- Thirteen hoses, 9 mm thick, loop up beside a robot's turret and then enter a link chain. This part holds them apart and in line before the chain.
- Position: upright, 215 mm behind the turret's axis, centred 260 mm to its left.
- The deck below is flat iron, 12 mm thick, and may be drilled and tapped. A chain bracket begins 115 mm further forward.
- The chain is 125 mm wide and climbs steeply; the hoses enter it about 43 mm above the deck.
- Each hose sits in a rubber grommet made for a 14 mm hole in 4 mm plate.
- A fitter may pull with 200 N on any hose.
- Solvent and overspray; no rust may fall on wet paint.
- 300 a year.

The grommets ask for 4 mm plate, and solvent and wet paint ask for stainless steel. One laser-cut blank with a single bend gives both the upright and its foot.

The upright is 120 mm wide, about the chain's width, so the hoses enter it without spreading. Twelve 14 mm holes stand in three rows of four, 26 mm apart across and 24 mm in height. The thirteenth is above them, 122 mm over the deck. The lowest row is 50 mm up, which leaves room for the foot's screws.

A 200 N pull on the top hole bends the plate most at that lowest row, where 64 mm of width remain: 200 × 72 / 171 = 84 MPa, well under the steel's yield. The 50 mm foot takes two M8 screws and ends well behind the chain bracket. The upright ends plain, 140 mm over the deck, with 11 mm of plate over the top hole. A taller one with six open slots, 10 mm wide, in its top edge would hold nothing more, since all thirteen hoses have their holes, and would leave bare prongs, the outer two only 5 mm wide, where a fitter reaches for the hoses.

CAD program (CadQuery, mm):

```python
"""Hose bulkhead. x runs forward and y to the left from the turret's axis; z runs up from the floor, 993 mm below the deck's top."""

import cadquery as cq

CLEAR = {3: 3.4, 4: 4.5, 5: 5.5, 6: 6.6, 8: 9, 10: 11, 12: 13.5, 24: 26}
DECK = 993
BRACKET_T, BULKHEAD_X = 4, -215

BULKHEAD_SCREWS = [(BULKHEAD_X + 32, y) for y in (215, 305)]
BULKHEAD_HOLES = [(y, z) for z in (1043, 1067, 1091) for y in (221, 247, 273, 299)] + [(260, 1115)]
HOSE_GROMMET = (10, 14)

bulkhead = (
    cq.Workplane("XZ", origin=(0, 320, 0))
    .moveTo(BULKHEAD_X, DECK + 140)
    .lineTo(BULKHEAD_X, DECK + 2 * BRACKET_T)
    .tangentArcPoint((BULKHEAD_X + 2 * BRACKET_T, DECK), relative=False)
    .lineTo(BULKHEAD_X + 50, DECK)
    .lineTo(BULKHEAD_X + 50, DECK + BRACKET_T)
    .lineTo(BULKHEAD_X + 2 * BRACKET_T, DECK + BRACKET_T)
    .tangentArcPoint((BULKHEAD_X + BRACKET_T, DECK + 2 * BRACKET_T), relative=False)
    .lineTo(BULKHEAD_X + BRACKET_T, DECK + 140)
    .close()
    .extrude(120)
)

screw_holes = (
    cq.Workplane("XY", origin=(0, 0, DECK))
    .pushPoints(BULKHEAD_SCREWS)
    .circle(CLEAR[8] / 2)
    .extrude(BRACKET_T)
)
hose_ports = (
    cq.Workplane("YZ", origin=(BULKHEAD_X, 0, 0))
    .pushPoints(BULKHEAD_HOLES)
    .circle(HOSE_GROMMET[1] / 2)
    .extrude(BRACKET_T)
)

result = bulkhead.cut(screw_holes).cut(hose_ports)
```
